A motor bracket has an access window in its underside, through which a shaft coupling is tightened. Design the lid that keeps dirt and fingers out afterwards.

Measure from the window's middle, with x toward the motor. The window is 15 mm along x and 8 mm across, with 2 mm corner radii, in a flat aluminium face. M2 threads, 3 mm deep, stand at x = 1, 7 mm to each side. The motor flange comes down at x = 8. From x = 4 onward, notches for the motor's screws open 9 mm to each side of centre.

The bench is 5 mm below the face, and the lid with its screw heads must stay clear of it. There is no load beyond handling. Dealers take it off for service. 300 a year.

The lid carries no load and lies on a flat face, so a flat piece of 0.61 mm stainless 304 sheet is enough. It is laser-cut, with no bends and no tooling.

There is height to spare. An M2 cap head is 2 mm high, and with the sheet it takes 2.6 mm of the 5 mm above the bench.

Along x the lid is 15.5 mm long. It overlaps the window by only 0.25 mm at each end, because the motor flange stands 0.5 mm beyond the window's edge. Across, it is 18 mm wide. That takes in both screws and ends where the notches begin.

The two 2.2 mm holes are 1 mm off the middle, to match the threads. Corners are rounded to 1.5 mm and the piece is tumbled, so it has no sharp edges in service.

The part in CadQuery (millimetres):

```python
"""Coupling cover."""

import cadquery as cq

THREAD = {2: (0.4, 1.6, 2.2), 2.5: (0.45, 2.05, 2.9), 3: (0.5, 2.5, 3.4), 4: (0.7, 3.3, 4.5)}
WINDOW_X = 22.5
WINDOW_L = 15
COVER_T = 0.61
COVER_LAP = 0.5
COVER_SCREW = (23.5, 7)


def coupling_cover_outline():
    """About the middle of the window."""
    return (
        cq.Sketch()
        .rect(WINDOW_L + COVER_LAP, 2 * COVER_SCREW[1] + 4)
        .vertices()
        .fillet(1.5)
    )


cover = (
    cq.Workplane("XY")
    .placeSketch(coupling_cover_outline())
    .extrude(COVER_T)
)
screw_holes = (
    cq.Workplane("XY")
    .pushPoints([(COVER_SCREW[0] - WINDOW_X, s * COVER_SCREW[1]) for s in (-1, 1)])
    .circle(THREAD[2][2] / 2)
    .extrude(COVER_T)
)

result = cover.cut(screw_holes)
```
